This lid closes the sealed electrics box of a pool cleaner and carries two pump motors. Datum: the box's top face, origin at its centre.

- Box: 106 × 130 mm, radius 12, wall 3 mm. A 2.8 mm gasket lies in a 2.2 mm groove, 0.3 mm outside that outline. Screw bosses at (±60, 0 and ±45) and (0 and ±34, ±72).
- Shell: four bosses at (±70, ±24) end 3 mm above the datum.
- Motors: axes at x = ±28, on a 2.3 mm aluminium plate under the lid. Bearing 13 mm across, rising 2.2 mm above the datum; screw heads at y = ±12.5, 2.4 mm high. Plate holes at (±42, ±17.5) and (±14, −42).
- Each 5 mm shaft has two 5 × 12 × 4 lip seals.
- Impellers start 15.5 mm up.

Water outside at 20 kPa; 10 W of motor heat must leave through the lid. Battery inside. 40,000 a year.

The lid must seal, align the shafts and pass heat. Flame-retardant PC-ABS is stiff, keeps its shape and suits a housing with a battery.

The lid is 3 mm thick. Water loads it with 0.02 N/mm² × 106 × 130 mm = 276 N, which also presses it onto the gasket. Ribs 3 mm high stiffen the wet side. A 2 mm spigot locates the lid in the box.

Each shaft has one stepped bore. From below it centres the motor's bearing at 13.1 mm; from above it seats both seals, a little under 12 mm for a press fit. The two mould pins meet at the shoulder between, where one must centre in the other, so that seals and shaft share an axis whatever the mismatch of the mould's halves. The seal bosses rise 12.6 mm, below the impellers.

Nothing else pierces the lid inside the gasket. The motor screws' heads lie in blind pockets, and the plate's screws enter blind bosses. The thin wall lets the heat through to the water. Ears at the sides take the four screws into the shell.

The model, in build123d:

```python
"""Box lid. Z points up; the box's top face, the brief's datum, lies at z = 89."""

from math import radians, sin, tan
from build123d import *

DRAFT = 0.7
BOSS_D, PILOT_D, CLEAR_D = 6.4, 2.3, 3.3  # for thread-forming screws of 2.9
BOX_X = 106
BOX_Y = 130
BOX_R = 12
BOX_TOP = 89
BOX_WALL = 3
BOX_FLANGE = 10.5
BOX_BOLT_OUT = 7
BOX_SCREWS = [(sx * (BOX_X / 2 + BOX_BOLT_OUT), y) for sx in (1, -1) for y in (-45, 0, 45)] + [(x, sy * (BOX_Y / 2 + BOX_BOLT_OUT)) for sy in (1, -1) for x in (-34, 0, 34)]
UNIT_SCREWS = [(sx * 70, sy * 24) for sx in (1, -1) for sy in (1, -1)]
PUMP_X = 28
SEAL_Z, SEAL_OD, SEAL_W, SEALS = 93, 12, 4, 2  # lip seals 5 x 12 x 4 in tandem, with grease between them
PLATE_SCREWS = [(sx * x, y) for sx in (1, -1) for x, y in ((42, 17.5), (42, -17.5), (14, -42))]
MOTOR_PILOT = 13
MOTOR_BOLT = 12.5


def rounded_path(points, radii, close=True):
    """Straights and arcs through the corner points, in order."""
    ends, arcs = [], []
    for before, at, after, r in zip(points[-1:] + points, points, points[1:] + points[:1], radii):
        a, b = (before - at).normalized(), (after - at).normalized()
        half = radians(a.get_angle(b)) / 2
        run = r and r / tan(half)
        ends.append((at + a * run, at + b * run))
        arcs.append(r and Edge.make_three_point_arc(ends[-1][0], at + (a + b).normalized() * (r / sin(half) - r), ends[-1][1]))
    lines = [Edge.make_line(p[1], q[0]) for p, q in zip(ends, ends[1:] + ends[:1])]
    edges = [edge for pair in zip(arcs, lines) for edge in pair if edge]
    return edges if close else edges[:-1]


def rounded_edges(corners):
    return rounded_path([Vector(c[:2]) for c in corners], [c[2] for c in corners])


def rounded(corners):
    return Face(Wire(rounded_edges(corners)))


def oblong(x, y, r=0, at=(0, 0)):
    return rounded([(at[0] + sx * x / 2, at[1] + sy * y / 2, r) for sx, sy in ((1, -1), (1, 1), (-1, 1), (-1, -1))])


def disc(d, at=(0, 0)):
    return Face(Wire.make_circle(d / 2, Plane((*at, 0))))


def discs(d, places):
    return [disc(d, at) for at in places]


def drafted(outline, z0, z1, draft=DRAFT):
    """Outlines raised from z0, where they have their size, to z1, where the draft has made them smaller."""
    rise, solids = (0, 0, abs(z1 - z0)), []
    for face in outline if isinstance(outline, list) else outline.faces():
        face = face if face.normal_at().Z > 0 else -face
        solid = Solid.extrude_taper(face, rise, draft) if draft else Solid.extrude(face, rise)
        solids.append(Pos(0, 0, z0) * (solid if (solid.center().Z > 0) == (z1 > z0) else solid.mirror(Plane.XY)))
    return solids


def turned(profile):
    """A solid of revolution from (radius, height) or (radius, height, corner radius) points."""
    return Solid.revolve(Plane.XZ * rounded([(*p, 0)[:3] for p in profile]), 360, Axis.Z)


def pilots(places, z, way, deep):
    """Blind holes for thread-forming screws, with a lead-in; way is +1 if they run up from z."""
    hole = turned([(0, -way), (1.5, -way), (1.5, 0), (PILOT_D / 2 + 0.02, 0.5 * way), (PILOT_D / 2 + 0.02 - deep / 104, deep * way), (0, deep * way)])
    return [Pos(x, y, z) * hole for x, y in places]


def box_plan(by=0.0):
    return oblong(BOX_X + 2 * by, BOX_Y + 2 * by, BOX_R + by)


PUMPS = [(PUMP_X, 0), (-PUMP_X, 0)]
MOTOR_SCREWS = [(x, s * MOTOR_BOLT) for x, _ in PUMPS for s in (1, -1)]

top, mouth = BOX_TOP + BOX_WALL, SEAL_Z + SEALS * SEAL_W
with BuildPart() as lid:
    with BuildSketch(Plane.XY.offset(BOX_TOP)):
        add(box_plan(BOX_FLANGE))
        add([oblong(22, 11, 5, (x * (1 - 5.5 / abs(x)), y)) for x, y in UNIT_SCREWS])
    extrude(amount=BOX_WALL)
    add(drafted(box_plan(-BOX_WALL - 0.2) - box_plan(-BOX_WALL - 1.8), BOX_TOP, BOX_TOP - 2, 0))  # spigot
    # ribs against the water's pressure
    with BuildSketch(Plane.XY.offset(top)):
        add([oblong(BOX_X, 1.8, at=(0, y)) for y in (-50, -33, 0, 33, 50)] + [oblong(1.8, BOX_Y, at=(x, 0)) for x in (-PUMP_X, 0, PUMP_X)])
        add(box_plan(1.8) - box_plan(0))
        add(box_plan(1.8), mode=Mode.INTERSECT)
    extrude(amount=3)
    # blind pockets for the heads of the motors' screws, and blind bosses for the plate's
    add(drafted(discs(BOSS_D + 4.6, MOTOR_SCREWS), top - 1, top + 2.4))
    add(drafted(discs(BOSS_D, MOTOR_SCREWS), BOX_TOP, top - 0.2), mode=Mode.SUBTRACT)
    add(drafted(discs(BOSS_D + 0.4, PLATE_SCREWS), top - 1, BOX_TOP + 10.5))
    add(pilots(PLATE_SCREWS, BOX_TOP, 1, 8), mode=Mode.SUBTRACT)
    # one bore centres a motor's bearing from below and seats its seals from above
    add(drafted(discs(SEAL_OD + 5.5, PUMPS), top - 1, mouth + 0.6))
    pilot, seat = MOTOR_PILOT / 2 + 0.05, SEAL_OD / 2
    bore = turned([(0, BOX_TOP), (pilot + 0.4, BOX_TOP), (pilot + 0.02, BOX_TOP + 0.5), (pilot, top - 0.5), (4, top - 0.5), (4, SEAL_Z),
                   (seat - 0.1, SEAL_Z), (seat - 0.025, mouth - 0.6), (seat + 0.4, mouth + 0.7), (0, mouth + 0.7)])
    add([Pos(*at) * bore for at in PUMPS], mode=Mode.SUBTRACT)
    add(drafted(discs(CLEAR_D, BOX_SCREWS + UNIT_SCREWS), BOX_TOP - 1, top + 1, 0), mode=Mode.SUBTRACT)

result = lid.part
```
